- Sits on top of a tool spindle and rolls inside a fixed ring gear, which makes the spindle's carrier orbit.
- Ring: 296 internal teeth, module 2.5, 20 degrees. The spindle runs 275 mm from the ring's axis.
- Datum: the top of the spindle bearing's inner ring, which is 52 mm across. The carrier's lid reaches 6 mm above it, the ring's teeth lie from 17 to 42 mm, and a fixed plate closes the room at 42 mm.
- The spindle is 35 mm, ends at 24 mm, and has a 10 × 8 × 20 key. An M10 hexagon screw with a lock washer and a 50 mm washer, 6 mm thick, clamps the pinion. The stack is 14.6 mm high.
- At most 111 N m; grease.
- The ring is lowered over all four at once, blind. The four spindles are geared together and timed by their keyways, so every pinion needs a tooth in line with its keyway.
- 600 a year.

Ring and centre distance leave one choice: 296 − 2 × 275 / 2.5 = 76 teeth. At 111 N m they carry 111 / 0.095 = 1.2 kN.

Height is the hard part. The screw stack must clear the fixed plate, so it sits in a recess 54 mm wide and 14 mm deep and ends 2.4 mm below the plate. The toothed rim runs from 15 to 39 mm, 9 mm above the lid, and meshes over 22 mm. A 50 mm hub carries the clamping force down to the bearing's inner ring only.

The upper ends of the teeth have a 2.5 mm chamfer, which leads their tips into the ring as it comes down. It doesn't turn them to their gaps: at their ends they still overlap the ring's teeth by 2.5 mm, so the ring is turned by up to one tooth, 1.2 degrees, until it drops in. Five 40 mm holes save weight, which the orbit would otherwise throw on the bearings.

The blank is turned from 16MnCr5, broached and hobbed. The hob is set by the keyway, so that the middle of a tooth lies on the keyway's middle; otherwise the four pinions wouldn't enter the ring together. It is then case-hardened, and the bore is ground.

The part in FreeCAD (millimetres):

```python
"""Pinion."""

import math
import FreeCAD as App
import Part
from FreeCAD import Vector

KEYS = {25: (8, 7, 4, 3.3), 35: (10, 8, 5, 3.3), 42: (12, 8, 5, 3.3)}  # DIN 6885 by shaft: width, height, depth in shaft and in hub
WASHER_D = 50
MODULE, BACKLASH = 2.5, 0.15
PINION_TEETH = 76
PINION_W = 24
HUB_BORE = 35
PINION_HOLES = (5, 58, 40)
TOOTH_LEAD = 2.5  # the pinions' teeth are chamfered, to enter the ring
PINION_H = 39
PINION_RECESS = 14


def polar(r, angle, about=(0, 0)):
    return Vector(about[0] + r * math.cos(math.radians(angle)), about[1] + r * math.sin(math.radians(angle)), 0)


def stepped(start, outside, inside=(), lead=0.5):
    """Half the section of a turned piece, from (diameter, up to z) steps, with a lead-in at each outer corner."""
    def wall(steps):
        return [p for (d, z), low in zip(steps, (start, *(z for _, z in steps))) for p in (Vector(d / 2, low, 0), Vector(d / 2, z, 0))]
    corners, points = wall(outside) + wall(inside or [(0, outside[-1][1])])[::-1], []
    for a, b, c in zip(corners[-1:] + corners, corners, corners[1:] + corners[:1]):
        size = min(lead, 0.4 * (b - a).Length, 0.4 * (c - b).Length)
        sharp = b.x == 0 or (b - a).cross(c - b).z <= 0 or size < 0.2
        points += [b] if sharp else [b + (a - b).normalize() * size, b + (c - b).normalize() * size]
    return [Vector(p.x, 0, p.y) for p in points]


def flank(teeth, root, tip, backlash):
    """Radius and half a tooth's angle at root, middle and tip of a 20 degree involute."""
    pitch = MODULE * teeth / 2
    involute = lambda r: math.tan(a := math.acos(min(1, pitch * math.cos(math.radians(20)) / r))) - a
    return [(r, math.degrees((math.pi * MODULE / 2 - backlash) / 2 / pitch + involute(pitch) - involute(r))) for r in (pitch - root * MODULE, pitch, pitch + tip * MODULE)]


def toothed(teeth, root=1.25, tip=1, backlash=BACKLASH, phase=0):
    """The face of a spur gear with a tooth on its x axis."""
    side, edges = flank(teeth, root, tip, backlash), []
    for k in range(teeth):
        angle = phase + 360 * k / teeth
        rise, fall = [polar(r, angle - half) for r, half in side], [polar(r, angle + half) for r, half in side[::-1]]
        following = polar(side[0][0], angle + 360 / teeth - side[0][1])
        edges += [
            Part.Arc(*rise).toShape(),
            Part.LineSegment(rise[2], fall[0]).toShape(),
            Part.Arc(*fall).toShape(),
            Part.LineSegment(fall[2], following).toShape(),
        ]
    return Part.Face(Part.Wire(edges))


def hub_keyway(d, height):
    width, _, _, depth = KEYS[d]
    return Part.makeBox(d / 2 + depth, width, 2 * height, Vector(0, -width / 2, -height))


cut = True

points = stepped(0, [(50, PINION_H - PINION_W), (MODULE * (PINION_TEETH + 2), PINION_H)], [(HUB_BORE, PINION_H - PINION_RECESS), (WASHER_D + 4, PINION_H)])
section = Part.Face(Part.makePolygon(points + points[:1]))
rim = Vector(MODULE * (PINION_TEETH + 2) / 2, 0, PINION_H)
diamond = [rim + Vector(x * TOOTH_LEAD, 0, z * TOOTH_LEAD) for x, z in ((1, 0), (0, 1), (-1, 0), (0, -1), (1, 0))]
section = section.cut(Part.Face(Part.makePolygon(diamond))).Faces[0]

# start the revolution in a tooth gap, so that its seam splits no tooth
section = section.rotated(Vector(0, 0, 0), Vector(0, 0, 1), 180 / PINION_TEETH)
pinion = section.revolve(Vector(0, 0, 0), Vector(0, 0, 1), 360)
if cut:
    pinion = pinion.common(toothed(PINION_TEETH, tip=1.05).extrude(Vector(0, 0, PINION_H)))
    pinion = pinion.cut(hub_keyway(HUB_BORE, PINION_H))
    for k in range(PINION_HOLES[0]):
        centre = polar(PINION_HOLES[1], (180 + 360 * k) / PINION_HOLES[0])
        pinion = pinion.cut(Part.makeCylinder(PINION_HOLES[2] / 2, PINION_H, centre))

result = pinion
Part.show(result)
```
